Four steel bolts clamp a transformer's core. Bolts, core and clamping plates must not join into a closed electrical loop, so each bolt needs insulation along its way through. Heads and nuts would still join the plates through the bolts; fibre washers under two of the nuts break that path.

The bolt's thread is 4.8 mm across. It passes a 70.2 mm stack of steel sheets and a 2 mm plate on each side, 74.2 mm in all. All holes are 7 mm, and sheet edges inside the core may be slightly out of line. The insulation must cover the whole stack and enter both plates, wherever it happens to lie along the bolt. It must not carry any clamping force, and the plates must be free to shift a little before the bolts are tightened.

The voltage is only about a volt; the temperature reaches 120 °C, and higher during a varnish bake. 40,000 a year.

A plain tube will do, sawn from rolled paper-phenolic stock. That material stands the heat and does not soften against the sheet edges.

Length is the real choice. It must be under 74.2 mm, or the bolt would clamp the tube instead of the core. At 72.7 mm it is 1.5 mm short. Pushed fully to one side, it still enters the far plate by 0.5 mm, so the stack is always covered.

The 7 mm hole and 4.8 mm bolt leave 1.1 mm a side for wall and play. The tube is 6.4 mm outside with a 0.65 mm wall, so its bore is 5.1 mm. That leaves 0.6 mm in the hole, for uneven sheets and for setting the plates, and 0.3 mm over the thread.

The model, in FreeCAD:

```python
"""Bolt sleeve."""

import FreeCAD as App
import Part
from FreeCAD import Vector

PACK_T, PACKS = 2.6, 27  # five sheets a pack, at a stacking factor of 0.96
STACK = PACKS * PACK_T
FACE = STACK / 2
STEEL_T = 2
CLAMP_X = FACE + STEEL_T
SLEEVE_D, SLEEVE_WALL, SLEEVE_L = 6.4, 0.65, 2 * CLAMP_X - 1.5  # loose, so that the plates can be set, and short, so that it is never clamped
bore = SLEEVE_D - 2 * SLEEVE_WALL
outside = SLEEVE_D
height = SLEEVE_L

sleeve = Part.makeCylinder(outside / 2, height)
hole = Part.makeCylinder(bore / 2, height + 2, Vector(0, 0, -1))

result = sleeve.cut(hole)
Part.show(result)
```
